The turning base of a robot arm, 100 a year. X forward, Y left, Z up from the waist reducer's output face.

- Reducer: 182 spigot, 17 high; nine M12 on 150, one at 278°; 10 mm pin hole at radius 75, 98°, for a stepped pin whose 8 mm shank sits in this part.
- Shoulder bracket at Z 50: M12 at X 160, 191, 222, Y −8, −77; 10 mm dowels at X 130, 230, Y −42. Moment 2,400 N m.
- Greased gear, 170 across, Z 26–44; 54 pinion at X −22, Y −106, from Z 24. Their cover has a 180 pilot, M6 at radius 97 (10°, 55°, 100°, 145°, 190°, 325°) and at X −64, 20, Y −106.
- Stop post: M10 at X −2, 24, Y 120. Its buffer passes on 30 kN through X −10, Z 123, downward and 27.5° backward.
- 24 mm stop pin at X 133, Y −103: 7 kN at Z −79 from the drive; in a crash it bends, from 775 N m at the boss up to 1,250, with 32 kN at Z −59.
- 54 mm buffer strikes backward at X 190, Y 58, Z 25: 30 kN.
- Lifting eyes: M12 at X −147, Y ±65.
- Fixed M10 heads on 233 reach Z −19; a key must reach eight from above.
- Fixed ring below: 270 across, top at Z −30. Its zero notch meets this part's, at 270°, in mid-travel.
- Ahead of X 130, keep Y below +88.

The stops and the shoulder load this part, and it turns about its own axis, so weight costs little. Ductile iron, sand-cast on one core, gives the hollow shape and takes the blows.

A hub holds the reducer and the gear room; a skirt, 7 to 10 thick but 6 outside the pinion's pocket, surrounds it; a 15 mm deck joins them. Under the reducer's screws the hub is 12 thick. The deck runs forward as a nose under the shoulder bracket, with two ribs below. Beside the nose a solid anvil takes the buffer's whole face.

Four radial webs, 13 thick under the deck and 11 at their feet, with R3 roots, carry the ribs, the anvil and the stop pin's boss through to the hub. They pass 8 over the fixed screw heads.

An M20 threaded hole at radius 116.5 comes over each of the eight screws as the waist turns, and is plugged otherwise.

The parting lies at the deck's top. The outside, the ribs and the webs lean 1.5°, the skirt's inside 0.9°. Seats, deck, bores and the skirt's lower rim are machined; the walls stay as cast.

The part in CadQuery (millimetres):

```python
"""Turret. Here -X is forward, +Y is right, and z = 0 is the skirt's lower rim, 28 under the reducer's output face. Axis 2 is the shoulder's."""

import math
import cadquery as cq

SHOULDER_OUT, SHOULDER_UP = 200, 860
PEDESTAL_TURN = 12
SHOULDER_SWING = (-70, 140)
OVERRUN = 3
DRAFT, STOCK = 1.5, 3  # of the castings
CAST_EDGE = 1
DIAMOND_STEP = 2
PITCH = {3: 0.5, 4: 0.7, 5: 0.8, 6: 1, 8: 1.25, 10: 1.5, 12: 1.75}
CORE = {3: 2.5, 4: 3.3, 5: 4.2, 6: 5, 8: 6.8, 10: 8.5, 12: 10.2}
CLEAR = {3: 3.4, 4: 4.5, 5: 5.5, 6: 6.6, 8: 9, 10: 11, 12: 13.5}
SINK = {4: 8, 5: 10, 6: 11, 8: 15, 10: 18, 12: 20}
MARK_W = 4
FLOOR_T = 12
PEDESTAL_H = 530
RING_H = 77
RING_SEAT = 58
RING_BOLTS = 233
TURRET_GAP, TURRET_H, TURRET_R, DECK_R, DECK_T, SKIRT_EDGE, TAIL_BLEND = 2, 78, 144, 147, 15, 2, (12, 28)
TAIL_OUT, TAIL_HALF, NOSE_OUT, NOSE_NEAR, NOSE_FAR, CHIN_FOOT, RIB_T = 172, 92, 256, -22, 117, 154, 11
SKIRT_R, HUB_R, HUB_FOOT, HUB_LOW, HUB_FLOOR, HUB_BORE = 135.5, 104, 100, 13, 40, 110
WEB_COUNT, WEB_SPAN, WEB_T, WEB_LOW, WEB_EDGE, WEB_ROOT = 4, 67.5, 14, 17, 4, 3  # between hub and skirt, from the stop pin's boss round to the anvil
ACCESS_THREAD = 20
ACCESS_ANGLE = 315
STOP_PIN_R = 168
STOP_PIN_D = 24
STOP_BOSS_D = 52
STOP_BOSS_LOW = 8
CHAMBER_D, LOBE_D, LOBE_FLOOR, LOBE_WALL = 180, 58, 47, 7  # gear room
MODULE = 2
GEAR_TEETH = 83
PINION_TEETH = 25
MOTOR_1_ANGLE = 78
POST_AT = (0, -120)
EYE_X, EYE_Y = 147, 65
ARM_FACE = -165
ARM_T = 76
FRONT_STOP_R, FRONT_STOP_ANGLE, FRONT_STOP_RISE = 186, -40, 31  # the forward buffer's face: from axis 2, from the arm's length, and over its inner face
ANVIL_R = 25
REDUCER_1_OUTPUT = (182, 49)  # diameter, and height over the flange's seat

PEDESTAL_TOP = FLOOR_T + PEDESTAL_H
TURRET_Z = PEDESTAL_TOP + RING_H + TURRET_GAP
WAIST_MIDDLE = 90 + PEDESTAL_TURN
HUB_SEAT = PEDESTAL_TOP + RING_SEAT + REDUCER_1_OUTPUT[1] - TURRET_Z
GEAR_CENTRES = MODULE * (GEAR_TEETH + PINION_TEETH) / 2
MOTOR_1_AT = (GEAR_CENTRES * math.cos(math.radians(MOTOR_1_ANGLE)), GEAR_CENTRES * math.sin(math.radians(MOTOR_1_ANGLE)))
SHOULDER = cq.Location(cq.Plane((-SHOULDER_OUT, 0, SHOULDER_UP - TURRET_Z), (-1, 0, 0), (0, 1, 0)))


def polar(r, *angles):
    return [(r * math.cos(math.radians(a)), r * math.sin(math.radians(a))) for a in angles]


def circle_of(d, count, start=0):
    return polar(d / 2, *(start + 360 * k / count for k in range(count)))


def chamfered(profile):
    """A half section's corners (diameter, z, chamfer if any) as points (radius, z)."""
    points, out = [cq.Vector(p[0] / 2, p[1], 0) for p in profile], []
    for k, (corner, p) in enumerate(zip(profile, points)):
        near = (points[k - 1], points[(k + 1) % len(points)])
        out += [p + (q - p).normalized() * corner[2] for q in near] if len(corner) > 2 else [p]
    return [(p.x, p.y) for p in out]


def turn(profile, at=(0, 0)):
    """Revolves a half section about an upright axis."""
    return cq.Workplane("XZ", origin=(at[0], at[1], 0)).polyline(chamfered(profile)).close().revolve()


def bore(d, mouth, floor, at=(0, 0), lead=0):
    """A round seat or recess: lead is the chamfer at its mouth."""
    rim = [(d + 2 * lead, mouth), (d, mouth + math.copysign(lead, floor - mouth))] if lead else [(d, mouth)]
    return turn([(0, mouth), *rim, (d, floor), (0, floor)], at)


def drill(spots, level, depth, d):
    """Like holes, from a level up or down."""
    return cq.Workplane(origin=(0, 0, level)).pushPoints(spots).circle(d / 2).extrude(depth)


RING_START, RING_PITCH = 270 - PEDESTAL_TURN, 360 / 14
DOG_ANGLE = RING_START - 8 * RING_PITCH  # the waist's stop, between two screws
OUTPUT_1_SPOTS, OUTPUT_1_DOWEL = circle_of(150, 9, MOTOR_1_ANGLE + 20), polar(75, MOTOR_1_ANGLE - 160)
MARK_ANGLE = 90  # the turret's notch; the ring's is in line with it when the waist is at its middle
STOP_PIN_ANGLE = DOG_ANGLE + PEDESTAL_TURN + 180 - WAIST_MIDDLE
STOP_PIN_AT = polar(STOP_PIN_R, STOP_PIN_ANGLE)[0]
LID_SPOTS = polar(97, 145, 190, 235, 280, 325, 10)
PAD_SPOTS = [(MOTOR_1_AT[0] + x, MOTOR_1_AT[1]) for x in (-42, 42)]
POST_SPOTS = [(POST_AT[0] + x, POST_AT[1]) for x in (-24, 2)]
BRACKET_SPOTS = [(-SHOULDER_OUT - x, y) for x in (-40, -9, 22) for y in (8, 77)]
BRACKET_DOWELS = [(-SHOULDER_OUT - x, 42) for x in (-70, 30)]
DECK_UNDER, TURRET_PARTING = TURRET_H - DECK_T, TURRET_H + STOCK
WEB_ANGLES = [STOP_PIN_ANGLE + k * WEB_SPAN / (WEB_COUNT - 1) for k in range(WEB_COUNT)]

TURRET_HOLES = [
    drill(OUTPUT_1_SPOTS, HUB_FLOOR, HUB_SEAT - HUB_FLOOR, CLEAR[12]),
    drill(BRACKET_SPOTS, DECK_UNDER, DECK_T, CLEAR[12]),
    drill(BRACKET_SPOTS, DECK_UNDER, 2, SINK[12]),
    drill(POST_SPOTS, DECK_UNDER, DECK_T, CLEAR[10]),
    drill(POST_SPOTS, DECK_UNDER + 2, -4, SINK[10]),
    drill(OUTPUT_1_DOWEL, HUB_SEAT, HUB_FLOOR - HUB_SEAT, 10 - DIAMOND_STEP),
    drill(LID_SPOTS + PAD_SPOTS, TURRET_H, -12, 6),
    drill(LID_SPOTS + PAD_SPOTS, TURRET_H, -12 - 3 * PITCH[6], CORE[6]),  # a blind thread's drill goes three pitches deeper
    drill([(EYE_X, EYE_Y), (EYE_X, -EYE_Y)], TURRET_H, -DECK_T, 12),
    drill(BRACKET_DOWELS, TURRET_H, -10, 10),
    drill(BRACKET_DOWELS, TURRET_H, -10.6, 9.8),
    drill([STOP_PIN_AT], TURRET_H, -DECK_T, CLEAR[8]),
    drill(polar(RING_BOLTS / 2, ACCESS_ANGLE), TURRET_H, -DECK_T, ACCESS_THREAD),  # turning the waist brings it over each of the ring's screws
]
TURRET_BORES = {
    "hub face": bore(2 * HUB_FOOT + 4, HUB_LOW - STOCK, HUB_LOW),
    "reducer seat": bore(REDUCER_1_OUTPUT[0], HUB_LOW, HUB_SEAT, lead=1),
    "hub bore": bore(HUB_BORE, HUB_FLOOR, HUB_SEAT),
    "gear room": bore(CHAMBER_D, TURRET_H, HUB_FLOOR, lead=1),
    "pinion pocket": bore(LOBE_D, TURRET_H, LOBE_FLOOR, MOTOR_1_AT),
    "pin socket": bore(STOP_PIN_D, STOP_BOSS_LOW, DECK_UNDER, STOP_PIN_AT, lead=1.5),
}
# a slot with round ends at two radii
MARK_START, MARK_END = TURRET_R + MARK_W, TURRET_R - 2
TURRET_MARK = (
    cq.Workplane()
    .pushPoints(polar((MARK_START + MARK_END) / 2, MARK_ANGLE))
    .slot2D(MARK_START - MARK_END + MARK_W, MARK_W, MARK_ANGLE)
    .extrude(8)
)
ANVIL_FACE = cq.Plane(
    SHOULDER
    * cq.Location((0, 0, 0), (0, 0, 1), 90 - SHOULDER_SWING[1] - OVERRUN + FRONT_STOP_ANGLE)
    * cq.Location((FRONT_STOP_R, 0, ARM_FACE + ARM_T + FRONT_STOP_RISE))
    * cq.Location((0, 0, 0), (1, 0, 0), -90)
)


def slab(side, low):
    """A cast block: its outline lies on the parting, and it leans in from there down."""
    return side.extrude(TURRET_PARTING - low, taper=DRAFT).mirror("XY").translate((0, 0, TURRET_PARTING))


def deck_outline():
    """The deck's rim, tail and nose, which stand out from the drum."""
    tail = [(0, -TAIL_HALF - 30), (TAIL_OUT, -TAIL_HALF), (TAIL_OUT, TAIL_HALF), (0, TAIL_HALF + 30)]
    nose = [(0, NOSE_NEAR), (0, NOSE_FAR), (-NOSE_OUT, NOSE_FAR), (-NOSE_OUT, NOSE_NEAR)]
    return (
        cq.Sketch()
        .circle(DECK_R)
        .polygon(tail + tail[:1])
        .polygon(nose + nose[:1])
        .clean()
        .vertices(">X").fillet(25).reset()
        .vertices("<X").fillet(6).reset()
    )


def turret_anvil():
    """It fills the corner between drum and nose, and takes the whole face of the shoulder's forward buffer."""
    near, far, low = ANVIL_FACE.origin.y - ANVIL_R, NOSE_NEAR + RIB_T / 2, ANVIL_FACE.origin.z - ANVIL_R
    lean = (TURRET_PARTING - low) * math.tan(math.radians(DRAFT))
    return (
        cq.Workplane("YZ", origin=(-HUB_R, 0, 0))
        .polyline([(near - lean, TURRET_PARTING), (near, low), (far, low), (far, TURRET_PARTING)])
        .close()
        .extrude(HUB_R - NOSE_OUT)
        .edges(cq.selectors.NearestToPointSelector((-(HUB_R + NOSE_OUT) / 2, near, low)))
        .fillet(ANVIL_R)
        .cut(cq.Workplane(ANVIL_FACE).rect(400, 400).extrude(200))
    )


def turret_casting():
    """The drum, the deck, the blend under its tail, the two ribs under its nose, the anvil and the stop pin's boss. The parting is the deck's top."""
    lean, (wide, high) = math.tan(math.radians(DRAFT)), TAIL_BLEND
    body = slab(cq.Workplane().placeSketch(deck_outline()), DECK_UNDER).faces("<Z").edges().chamfer(CAST_EDGE)
    body = body.union(turn([
        (0, -STOCK),
        (2 * (TURRET_R - (TURRET_PARTING + STOCK) * lean), -STOCK, STOCK + SKIRT_EDGE),
        (2 * TURRET_R, TURRET_PARTING),
        (0, TURRET_PARTING),
    ]))
    blend = (
        cq.Workplane(origin=(TURRET_R / 2, 0, DECK_UNDER - high))
        .ellipse(TURRET_R / 2 - 2, TURRET_R / 2 + 18)
        .workplane(offset=high, origin=(TURRET_R / 2 + wide, 0, DECK_UNDER - high))
        .ellipse(TURRET_R / 2 - 2, TURRET_R / 2 + 18)
        .loft(ruled=True)
    )
    body = body.union(blend)
    for y, low in ((NOSE_NEAR + RIB_T / 2 + 1, 2), (NOSE_FAR - RIB_T / 2 - 4, STOP_BOSS_LOW + 2)):
        sections = [
            cq.Sketch()
            .rect(front - 60, RIB_T - 2 * (DECK_UNDER - z) * lean)
            .vertices().fillet(2 * CAST_EDGE).reset()
            .moved(cq.Location((-(front + 60) / 2, y, z)))
            for z, front in ((DECK_UNDER + CAST_EDGE, NOSE_OUT - 4), (low, CHIN_FOOT))
        ]
        body = body.union(cq.Workplane().placeSketch(*sections).loft(ruled=True))
    boss = (
        cq.Workplane()
        .pushPoints(polar((STOP_PIN_R + SKIRT_R) / 2, STOP_PIN_ANGLE))
        .slot2D(STOP_PIN_R - SKIRT_R + STOP_BOSS_D, STOP_BOSS_D, STOP_PIN_ANGLE)
    )
    return body.union(turret_anvil()).union(slab(boss, STOP_BOSS_LOW))


def at_web_root(edge):
    """Whether a web meets the room's walls or roof in this edge."""
    p = edge.positionAt(0.5)
    r, angle = math.hypot(p.x, p.y), math.degrees(math.atan2(p.y, p.x)) % 360
    on_wall = r < HUB_R + 4 or r > SKIRT_R - 5.5
    on_roof = p.z > DECK_UNDER - 0.1
    return p.z > WEB_LOW - 1 and (on_wall or on_roof) and any(abs(angle - a) < 5 for a in WEB_ANGLES)


def turret_room():
    """The cored ring under the deck. It passes round the pinion's pocket, and under the webs that carry the nose's ribs and the anvil through to the hub."""
    room = turn([
        (0, -STOCK),
        (2 * SKIRT_R - 2, -STOCK),
        (2 * SKIRT_R - 4, DECK_UNDER, 3),
        (2 * HUB_R + 2, DECK_UNDER, 3),
        (2 * HUB_FOOT, HUB_LOW - STOCK),
        (0, HUB_LOW - STOCK),
    ])
    room = room.cut(
        cq.Workplane(origin=(MOTOR_1_AT[0], MOTOR_1_AT[1], LOBE_FLOOR - LOBE_WALL)).circle(LOBE_D / 2 + 22).extrude(TURRET_H)
    )
    web = (
        slab(cq.Workplane().center((HUB_R + SKIRT_R) / 2, 0).rect(SKIRT_R - HUB_R + 20, WEB_T), WEB_LOW)
        .faces("<Z").edges().fillet(WEB_EDGE)
    )
    for angle in WEB_ANGLES:
        room = room.cut(web.rotate((0, 0, 0), (0, 0, 1), angle))
    return room.edges().filter(at_web_root).fillet(WEB_ROOT)


turret = (
    turret_casting()
    .cut(turret_room())
    .intersect(cq.Workplane().box(800, 800, TURRET_H, centered=(True, True, False)))
    .faces(">Z").edges().chamfer(CAST_EDGE)
)
for tool in [*TURRET_BORES.values(), *TURRET_HOLES, TURRET_MARK]:
    turret = turret.cut(tool)

result = turret
```
